- One of two long side members of a robot gripper that clamps packs 1,200 mm long by their ends. Datum: mid-length and mid-height; z is up.
- Cross members meet its inner face at x ±760 (120 high, centred) and x ±540 (60 high, at z 30). Each has M12 threads in its end, 60 apart in the tall ones.
- The robot's adapter plate meets it at z 30, with M12 threads at x ±147.
- Two linear guides, 260 long, hang under it at x ±660, each on four M6 at 60 pitch. The integrator may shift them.
- A valve plate sits on top near x 435.
- Clamping at 742 N, 460 mm below, bends each rail with about 170 N m.
- Every kilogram counts against the robot's load.
- 2,000 a year.

Guides and valve plate want threads anywhere along the length, so slotted profile beats a plain tube. I take 60 x 120 in 6063-T6, with slots of 10. It matches the taller cross members' height and is sawn to 1,580, flush with the guides' outer ends.

Standing on edge, the section has some 75,000 mm³, so 170 N m bends it with only about 2 MPa. The size is set by the joints and slots.

The only other work is cross drilling. Eight holes of 13.5 go through the 60 mm width: four at the ends, in pairs 60 apart, and four along the upper cell at x ±147 and ±540. On the outer side each opens to 19 through the slot's lip, so the M12 head passes in and bears on the slot's floor. It stays inside the outline.

CAD program (build123d, mm):

```python
"""Gripper rail. Here Z runs along its length (the brief's x), Y is up (the brief's z), and +X is its outer side."""

from functools import cache
from typing import NamedTuple
from build123d import *

class Bolts(NamedTuple):
    """A screwed joint: thread, screw length, clamped thickness, places, and the washer's diameter and thickness."""
    size: int
    length: int
    grip: float
    points: tuple
    washer: tuple = (0, 0)


class Cut(NamedTuple):
    """A machined round feature, sunk into a plane that faces out of the metal."""
    kind: str  # face, pad (a square face), bore, drill, ream or tap
    plane: Plane
    points: tuple
    d: float
    depth: float
    cored: float = 0  # the opening that is there before
    pitch: float = 0


def grid(xs, ys):
    return tuple((x, y) for x in xs for y in ys)


CLEARANCE = {3: 3.4, 4: 4.5, 5: 5.5, 6: 6.6, 8: 9, 10: 11, 12: 13.5, 16: 17.5, 20: 22, 24: 26}
HEAD = {3: 5.5, 4: 7, 5: 8.5, 6: 10, 8: 13, 10: 16, 12: 18, 16: 24}
LEAD_IN = 1
RAIL_L = 1580
PROFILE = 60
SLOT, CORE_D = (10, 5, 20, 9), 10.3  # mouth, lip, width and depth of the chamber
END_MEMBER_X = 760
MID_MEMBER_X = 540
ADAPTER_SCREW_X = 147
FRAME_BOLTS = Bolts(12, 70, PROFILE - SLOT[1] - SLOT[3],
                    (*grid((-END_MEMBER_X, END_MEMBER_X), (-30, 30)), *grid((-MID_MEMBER_X, -ADAPTER_SCREW_X, ADAPTER_SCREW_X, MID_MEMBER_X), (30,))))


def drilled(plane, points, d, depth):
    return Cut("drill", plane, points, d, depth)


def half_section(*points, rounded=(), radius=20):
    """A closed outline of (radius, z), to be revolved about Z."""
    with BuildSketch(Plane.XZ) as sketch:
        with BuildLine():
            Polyline(*points, close=True)
        make_face()
        for corner in rounded:
            fillet(sketch.vertices().sort_by_distance(corner)[0], radius)
    return sketch.sketch


def cutter(cut):
    """What one feature takes away, below z = 0: seats have a lead-in, threads a deeper core hole."""
    r, depth = cut.d / 2, cut.depth
    wall = [(r, 0), (r, -depth)]
    if cut.kind == "bore":
        wall = [(r + LEAD_IN, 0), (r, -LEAD_IN), (r, -depth)]
    if cut.kind == "tap":
        wall += [(r - cut.pitch / 2, -depth), (r - cut.pitch / 2, -depth - 2 * cut.pitch)]
    with BuildPart() as tool:
        if cut.kind == "pad":
            extrude(outline(corners((0, 0), cut.d, cut.d), 10), -depth)
        else:
            revolve(half_section((0, 0), *wall, (0, wall[-1][1])), Axis.Z)
    return tool.part


def machine(cuts):
    """Cuts faces, seats and holes into the part that is being built."""
    for kinds in (("face", "pad"), ("bore", "drill", "ream"), ("tap",)):
        tools = [cut.plane.location * Pos(*point) * tool for cut in cuts if cut.kind in kinds for tool in [cutter(cut)] for point in cut.points]
        if tools:
            add(tools, mode=Mode.SUBTRACT, clean=False)


def corners(at, width, height):
    return [(at[0] + u * width / 2, at[1] + v * height / 2) for u, v in ((-1, -1), (1, -1), (1, 1), (-1, 1))]


def outline(points, radius=0, plane=Plane.XY):
    with BuildSketch(plane) as sketch:
        with BuildLine():
            Polyline(*points, close=True)
        make_face()
        if radius:
            fillet(sketch.vertices(), radius)
    return sketch.sketch


RAIL_SIDE = Plane((PROFILE / 2, 0, 0), (0, 0, -1), (1, 0, 0))
RAIL_CUTS = [drilled(RAIL_SIDE, FRAME_BOLTS.points, CLEARANCE[12], PROFILE + 1), drilled(RAIL_SIDE, FRAME_BOLTS.points, HEAD[12] + 1, SLOT[1] + 1)]


def profile_cores(cells):
    return [(0, PROFILE * (k - (cells - 1) / 2)) for k in range(cells)]


def profile_section(cells):
    """Slotted aluminium profile, one or two cells high."""
    mouth, lip, width, depth = SLOT
    face, cores = PROFILE / 2, profile_cores(cells)
    side = [(face + 1, mouth / 2), (face - lip, mouth / 2), (face - lip, width / 2), (face - lip - depth, width / 2)]
    slots = [Pos(*core) * Rot(0, 0, turn) for core in cores for turn in (0, 180)] + [Pos(*cores[0]) * Rot(0, 0, -90), Pos(*cores[-1]) * Rot(0, 0, 90)]
    with BuildSketch() as sketch:
        RectangleRounded(PROFILE, PROFILE * cells, 3)
        with Locations(*slots):
            Polygon(*side, *[(x, -y) for x, y in reversed(side)], align=None, mode=Mode.SUBTRACT)
        with Locations(*cores):
            Circle(CORE_D / 2, mode=Mode.SUBTRACT)
        with GridLocations(PROFILE - 20, PROFILE * cells - 20, 2, 2):
            RectangleRounded(13, 13, 2, mode=Mode.SUBTRACT)
        if cells == 2:
            RectangleRounded(PROFILE - 7, 33, 2, mode=Mode.SUBTRACT)
    return sketch.sketch


@cache
def make_gripper_rail():
    with BuildPart() as rail:
        extrude(profile_section(2), RAIL_L / 2, both=True)
        machine(RAIL_CUTS)
    return rail.part


result = make_gripper_rail()
```
